Four small gear motors in the robot, two for the wheels and two for the side brushes, need the same first gear on their shafts. That makes 240,000 a year.

The shaft is 2 mm, knurled, and ends 7 mm above the motor's face, which is the datum. A 2 mm plate covers that face. The mating gear is acetal with 49 teeth, module 0.6, 20° pressure angle and a profile shift of −0.3. It lies 18.6 mm from the shaft and occupies 2.6 to 6.1 mm above the datum.

The motors run at up to about 6,200 rpm in a closed, lightly greased case. The worst torque is a jammed wheel: 0.43 N m behind 53.5:1, so 8 mN m here. It should run quietly in a living room.

The centre distance settles the tooth count: 2 × 18.6 / 0.6 − 49 = 13. A plain 13-tooth gear at 20° would be undercut at the root. It takes a profile shift of +0.3, which cures that and matches the mate's −0.3, so the distance stays standard.

The tooth load is small: 8 mN m / 3.9 mm = 2.1 N, or about 3 MPa at the root over a 3.5 mm face. Acetal carries that easily, runs quietly and needs little grease. A metal pinion would only add noise and cost, and moulding makes this number cheaply.

It is 4.4 mm long. Set 0.3 mm above the plate, it overlaps the mating gear by 0.3 mm below and 0.6 mm above, so axial play never shortens the contact. The bore is 1.95 mm, a press fit on the knurled shaft. About 2.4 mm of material stays between bore and tooth root, so pressing doesn't split it. The teeth are thinned slightly for backlash.

A single arc for each flank would stand up to 0.018 mm proud of the true involute near the tip and 0.015 mm short of it near the base, which can whine at this speed. So each flank is drawn in four short arcs, which keep within 0.001 mm of the involute. The moulded teeth are 1.01 mm thick at the 7.8 mm pitch circle. The mating gear needs true flanks too, as single arcs would miss by up to 0.009 mm there; its designer is asked for them.

CAD program (CadQuery, mm):

```python
"""Pinion. Its lower end is z = 0, which lies 2.3 mm above the motor's face."""

import math
import cadquery as cq

MODULE, PRESSURE_ANGLE, SHIFT, BACKLASH = 0.6, 20, 0.3, 0.06
PINION_T = 13
GEAR_W = 3.5
SHAFT_D = 2


def polar(r, angle):
    return r * math.cos(math.radians(angle)), r * math.sin(math.radians(angle))


def toothed(teeth, shift):
    """Involute spur teeth, each flank in four short arcs; the first one points along x."""
    alpha = math.radians(PRESSURE_ANGLE)
    pitch_r = MODULE * teeth / 2
    base, tip, root = pitch_r * math.cos(alpha), pitch_r + MODULE * (1 + shift), pitch_r - MODULE * (1.25 - shift)

    def involute(a):
        return math.tan(a) - a

    def half(r):
        middle = (math.pi / 2 + 2 * shift * math.tan(alpha) - BACKLASH / MODULE) / teeth
        return math.degrees(middle + involute(alpha) - involute(math.acos(min(base / r, 1))))

    # a flank is straight up to the base circle, and then follows the involute by even steps of roll
    roll = math.sqrt((tip / base) ** 2 - 1)
    radii = [base * math.hypot(1, roll * n / 8) for n in range(9)]
    outline = cq.Workplane("XY").moveTo(*polar(root, -half(root)))
    for k in range(teeth):
        angle = k * 360 / teeth
        up = [polar(r, angle - half(r)) for r in radii]
        down = [polar(r, angle + half(r)) for r in reversed(radii)]
        if k > 0:
            outline = outline.lineTo(*polar(root, angle - half(root)))
        for flank in (up, down):
            outline = outline.lineTo(*flank[0])
            for middle, end in zip(flank[1::2], flank[2::2]):
                outline = outline.threePointArc(middle, end)
        outline = outline.lineTo(*polar(root, angle + half(root)))
    return outline.close()


result = (
    toothed(PINION_T, SHIFT)
    .extrude(GEAR_W + 0.9)
    .faces(">Z")
    .workplane(origin=(0, 0, 0))
    .hole(SHAFT_D - 0.05)
)
```
